One end of a tilting camera cradle runs in a bearing, and this arm carries that bearing from the gimbal's cross tube. One per drone, 200 a year.

Datum: the tilt axis at the arm's outer face; x forward, z inward.

- Bearing: 8 x 16 x 5 mm, flush with the outer face, pushed in from outside.
- The cross tube's end sleeve meets the arm at x = −68, its face at z = 6. It has a 5.95 mm pilot, 2 mm high, and M3 threads at x = −61 and −75, for screws from outside.
- Two 6 mm posts at x = −52 and −24 hold the tilt motor outside the arm. They enter 1.5 mm deep, and their M3 screws reach z = 6.
- The cradle's cheek turns at z = 10.

The arm carries half of a 0.4 kg camera and a motor of about 0.12 kg, three times over in a hard landing. Dry, outdoors.

Bearing, sleeve and posts all need accurate places on one piece, so the arm is milled from 6061 flat bar. The sleeve's face and the bearing's fix it at 6 mm thick, which leaves 4 mm to the cradle.

The outline is a slot shape 24 mm wide: 4 mm of metal round the bearing. The seat is 15.99 mm, a light press, and 5 mm deep. A 1 mm lip with a 13 mm hole stops the outer ring and leaves the inner one free.

Load hardly matters. Some 10 N at 68 mm bends the arm by less than 2 MPa, even at the window. The 17 x 12 mm window therefore only saves mass; it stops 2.5 mm from each post's seat.

The posts sit in 6.05 mm seats, 1.5 mm deep, which locate the motor; the screws don't have to. That leaves 4.5 mm of M3 thread, and the screws fill all of it.

The part in CadQuery (millimetres):

```python
"""Side arm."""

import cadquery as cq

M3 = 3
M3_CLOSE = 3.2
LEAD_IN = 0.3
BEARING_GRIP = 0.01  # a bearing's seat is so much smaller than its outer ring
POST_D = 6
BEARING_LIP_D = 13
PILOT_PLAY = 0.05
GIMBAL_BEARING = (8, 16, 5, 10.6)  # 688ZZ
GIMBAL_SEAT = (GIMBAL_BEARING[1] - BEARING_GRIP, GIMBAL_BEARING[2])
SLEEVE_PILOT_D = 6
SLEEVE_SCREW_Y = 7
YOKE_L = 68
YOKE_T = 6
YOKE_EYE_D = 24
YOKE_WINDOW = (17, 12)
YOKE_POSTS = [-52, -24]
YOKE_POST_SEAT = 1.5


def yoke_outline():
    """The arm's outline: the tilt axis at the origin, the cross tube at -x."""
    return (
        cq.Workplane("XY")
        .pushPoints([(-YOKE_L / 2, 0)])
        .slot2D(YOKE_L + YOKE_EYE_D, YOKE_EYE_D)
        .pushPoints([(sum(YOKE_POSTS) / 2, 0)])
        .slot2D(*YOKE_WINDOW)
    )


def bearing_seat(body):
    """Adds a seat that opens toward -z."""
    seat, width = GIMBAL_SEAT
    return (
        body.pushPoints([(0, 0)])
        .circle(seat / 2)
        .cutBlind(width)
        .faces("<Z")
        .edges(cq.selectors.NearestToPointSelector((0, 0, 0)))
        .chamfer(LEAD_IN)
    )


def post_seats(body, hole):
    """Adds the seats and screw holes for the two posts that hold the tilt motor."""
    posts = [(x, 0) for x in YOKE_POSTS]
    return (
        body.pushPoints(posts)
        .circle((POST_D + PILOT_PLAY) / 2)
        .cutBlind(YOKE_POST_SEAT)
        .pushPoints(posts)
        .circle(hole / 2)
        .cutBlind(YOKE_T)
    )


def arm_seats(body):
    """Adds the holes for the cross tube's sleeve and the tilt bearing to the arm being built."""
    body = (
        body.pushPoints([(-YOKE_L, 0)])
        .circle(SLEEVE_PILOT_D / 2)
        .cutBlind(YOKE_T)
        .pushPoints([(-YOKE_L + SLEEVE_SCREW_Y, 0), (-YOKE_L - SLEEVE_SCREW_Y, 0)])
        .circle(M3_CLOSE / 2)
        .cutBlind(YOKE_T)
    )
    return bearing_seat(body).pushPoints([(0, 0)]).circle(BEARING_LIP_D / 2).cutBlind(YOKE_T)


arm = yoke_outline().extrude(YOKE_T)
arm = arm_seats(arm)
arm = post_seats(arm, M3)

result = arm
```
